Design one half of the housing round a server cabinet's vertical busbar; the other half faces it. Datum: the busbar's centre plane, its back face and its mid-height.

The copper reaches 13 mm from the centre plane. Towards the front, 3 mm plastic guides line it, and their lips begin 66 mm from the back. The finished cover must stay under 36 mm wide, bolt ends aside. Six M4 bolts clamp the stack, 29 mm from the back, at heights of ±78, ±528 and ±978 mm. Three painted steel beams behind a flat back plate of bare galvanised steel take M4 screws 30 mm from the centre plane, at -1064, +24 and +1064 mm. Roof and deck leave 1079 mm above and 1107 mm below.

Each of the two conductors gives off about 68 W a metre at full current. A server clip pushes rearward with 100 N anywhere. The housing must be earthed. 2,000 halves a year.

Each half is an angle in 1.5 mm galvanised DX51D. Its wall stands 16 mm from the centre plane, so it clamps the guides and stays 3 mm off the copper; outside, the two halves measure 35 mm. The zinc is left bare, for earth contact through the back plate. The beams' paint would break that contact, so on at least one beam a 20 mm patch round each screw hole must be masked before painting.

The wall is 65 mm deep, to just behind the guides' lips. Between beams 1088 mm apart, two such walls bend by about 0.2 mm under 100 N. A 24 mm flange takes the screws, in 5.5 mm holes that leave room to align.

To let the heat out, 88 windows of 10 x 20 mm run up the wall behind the guides. The flange has holes at both +24 and -24 mm, so the same piece, turned over, makes the other half. It is 2154 mm long, turret punched for its repeated windows, then folded once.

The model, in CadQuery:

```python
"""Busbar cage."""

import cadquery as cq

HEIGHT = 2286
SIDES = (-1, 1)
THIN = 1.5
CLEAR = {4: 4.5, 6: 6.6, 8: 9, 10: 11}  # clearance holes
TAB_UP = 3
TOP = HEIGHT - TAB_UP  # underside of the roof
OU = 48
SLOTS = 44
BAY_Z = 148
BAR_SLOT = 23
SLOT_Z = {n: BAY_Z + (n - 0.5) * OU for n in range(1, SLOTS + 1)}  # the middle of each slot
ROWS = [n * OU for n in range(-SLOTS // 2, SLOTS // 2 + 1)]
HALF_ROWS = [z + s * OU / 4 for z in ROWS for s in SIDES]
BEAM = (10, 30)
BEAM_Z = (140, SLOT_Z[BAR_SLOT], TOP - BEAM[1] / 2)
BUSBAR_Z, BUSBAR_L, CAGE_L = (BEAM_Z[0] + BEAM_Z[2]) / 2, SLOTS * OU, 2154
BLADE_TIP = -63
CAGE_Y = 16
CAGE_SCREW_Y = 30
CAGE_W = 2 * CAGE_SCREW_Y + 20
CAGE_SCREW_Z = [s * (z - BUSBAR_Z) for z in BEAM_Z[1:] for s in SIDES]
ZONE_L = BUSBAR_L / 2
ZONE_BOLTS = [(-29, z) for z in (-450, 0, 450)]
BUSBAR_BOLTS = [(x, s * ZONE_L / 2 + z) for s in SIDES for x, z in ZONE_BOLTS]
BEND = 2 * THIN  # outside radius of the bend

back = cq.Workplane("XZ", origin=(0, CAGE_Y, 0))
side = cq.Workplane("YZ")

result = (
    cq.Workplane("XY")
    .moveTo(BLADE_TIP - 2, CAGE_Y)
    .lineTo(-BEND, CAGE_Y)
    .tangentArcPoint((0, CAGE_Y + BEND), relative=False)
    .lineTo(0, CAGE_W / 2)
    .lineTo(-THIN, CAGE_W / 2)
    .lineTo(-THIN, CAGE_Y + BEND)
    .tangentArcPoint((-BEND, CAGE_Y + THIN), relative=False)
    .lineTo(BLADE_TIP - 2, CAGE_Y + THIN)
    .close()
    .extrude(CAGE_L / 2, both=True)
    .copyWorkplane(back)
    .pushPoints([(-13.5, z) for z in HALF_ROWS[1:-1]])
    .rect(10, 20)
    .cutBlind(-THIN)
    .copyWorkplane(back)
    .pushPoints(BUSBAR_BOLTS)
    .hole(CLEAR[4], THIN)
    .copyWorkplane(side)
    .pushPoints([(CAGE_SCREW_Y, z) for z in CAGE_SCREW_Z])
    .hole(CLEAR[4] + 1, THIN)
)
```
